This plate holds a 7 kg robot arm to a cell floor, where, measured from the robot's vertical axis, four M16 bolts stand at (±145, ±145) mm and two 10 mm dowels at (−155, 105) and (155, −105). On it stands an aluminium drum, 312 mm outside and 276 mm inside, with eight M8 threads on a 294 mm circle from 22.5° and two 8.2 mm holes at (0, ±147) for 8 mm dowels pressed into the plate; a cover 272 mm across and 2 mm thick closes the drum from below with six M4 button screws on a 258 mm circle, and nothing may stand below the floor face. A hard stop of the arm tips the plate with 1.6 kN m; the footprint may not pass 400 mm square, use is dry and indoors, and 60 are needed a year.

The plate must spread a tipping moment from a round drum to four corner bolts, and sit flat. I take mild steel, laser-cut from 25 mm plate and faced on both sides to 20 mm.

At worst the moment acts across a diagonal: 1,600 / 0.41 = 3.9 kN on one bolt. That bolt stands 49 mm outside the drum. Over some 100 mm of width the bending stress is 3,900 × 49 / 6,670 = 29 MPa.

A 340 mm square leaves 25 mm outside the bolt centres, and its corners are cut back and blended. The drum's screws enter from below, with their heads sunk 9 mm. A 274 mm recess, 5 mm deep, takes the cover and its 2.2 mm screw heads and keeps them 0.8 mm off the floor. Inside it a 244 mm opening leaves a ledge for the M4 threads. The floor dowel holes are blind, 12 mm deep. Five M6 threads enter the edges. The plate is painted, with its fits masked.

The model, in build123d:

```python
"""Base plate."""

import math
from build123d import *

PITCH = {3: 0.5, 4: 0.7, 5: 0.8, 6: 1, 8: 1.25, 10: 1.5, 16: 2}
CORE = {3: 2.5, 4: 3.3, 5: 4.2, 6: 5, 8: 6.8}
CLEAR = {3: 3.4, 4: 4.5, 5: 5.5, 6: 6.6, 8: 9, 10: 11, 16: 18}
SINK = {4: 8, 5: 9.5, 6: 11, 8: 15, 10: 17.5}


def sin(a):
    return math.sin(math.radians(a))


def cos(a):
    return math.cos(math.radians(a))


def ring(d, count, start=0):
    return [(d / 2 * cos(start + 360 * k / count), d / 2 * sin(start + 360 * k / count)) for k in range(count)]


def grid(us, vs):
    return [(u, v) for u in us for v in vs]


def both(size):
    return -size, size


def pressed(d):
    """The reamed hole that grips a pin."""
    return d - round(0.002 * d + 0.008, 2)


PLATE_SIDE, PLATE_T, PLATE_CORNER, PLATE_BLEND = 340, 20, 10, 8  # faced on both sides, flat and parallel within 0.05
PLATE_OPENING = 244
BASE_RECESS = (274, 5)
BASE_COVER_SCREWS = ring(258, 6)
ANCHORS, EDGE_HOLE, EDGE_SINK = grid(both(145), both(145)), 112, 10
EDGE_THREAD = 11
FLOOR_DOWEL, FLOOR_DOWEL_DEPTH, FLOOR_DOWELS = 10, 12, [(-155, 105), (155, -105)]  # reamed from below: the robot finds its place again
DRUM_D = 312
DRUM_WALL = 18
DRUM_SCREWS = ring(DRUM_D - DRUM_WALL, 8, 22.5)
DRUM_DOWELS = ring(DRUM_D - DRUM_WALL, 2, 90)
DOWN = (Align.CENTER, Align.CENTER, Align.MAX)
CUT, HERE = Mode.SUBTRACT, [(0, 0)]


def at_x(x, out, points=HERE):
    return [Location(Plane((x, y, z), (0, out, 0), (out, 0, 0))) for y, z in points]


def at_y(y, out, points=HERE):
    return [Location(Plane((x, y, z), (1, 0, 0), (0, out, 0))) for x, z in points]


def at_z(z, out, points=HERE):
    return [Location(Plane((x, y, z), (1, 0, 0), (0, 0, out))) for x, y in points]


def hole(places, d, depth, lead=0):
    with Locations(*places):
        Cylinder(d / 2, depth, align=DOWN, mode=CUT)
        if lead:
            Cone(d / 2, d / 2 + lead, lead, align=DOWN, mode=CUT)


def tapped(places, m, depth):
    """A blind thread, drilled 2.5 pitches deeper."""
    hole(places, m, depth)
    hole(places, CORE[m], depth + 2.5 * PITCH[m])


def sunk(places, m, depth, through):
    """A clearance hole with a counterbore for a cap screw."""
    hole(places, SINK[m], depth)
    hole(places, CLEAR[m], through)


def along_z(sketch, z0, z1, mode=Mode.ADD):
    extrude(Plane.XY.offset(z0) * sketch, amount=z1 - z0, dir=(0, 0, 1), mode=mode)


def octagon(side, corner):
    with BuildSketch() as s:
        Rectangle(side, side)
        chamfer(s.vertices(), corner)
    return s.sketch


def base_plate_outline():
    with BuildSketch() as s:
        add(octagon(PLATE_SIDE, PLATE_CORNER))
        fillet(s.vertices(), PLATE_BLEND)
        Circle(PLATE_OPENING / 2, mode=CUT)
        with Locations(*ANCHORS):
            Circle(CLEAR[16] / 2, mode=CUT)
    return s.sketch


def edge_holes():
    level = PLATE_T / 2
    return [*at_x(PLATE_SIDE / 2, 1, [(0, level)]), *[at for out in both(1) for at in at_y(out * PLATE_SIDE / 2, out, grid(both(EDGE_HOLE), [level]))]]


with BuildPart() as p:
    along_z(base_plate_outline(), 0, PLATE_T)
    sunk(at_z(0, -1, DRUM_SCREWS), 8, 9, PLATE_T)
    hole(at_z(0, -1, DRUM_DOWELS), pressed(8), PLATE_T)
    hole(at_z(0, -1), *BASE_RECESS)
    tapped(at_z(BASE_RECESS[1], -1, BASE_COVER_SCREWS), 4, 8)
    tapped(edge_holes(), 6, EDGE_THREAD)
    hole(edge_holes(), 6, EDGE_THREAD, (EDGE_SINK - 6) / 2)
    hole(at_z(0, -1, FLOOR_DOWELS), FLOOR_DOWEL, FLOOR_DOWEL_DEPTH)

result = p.part
```
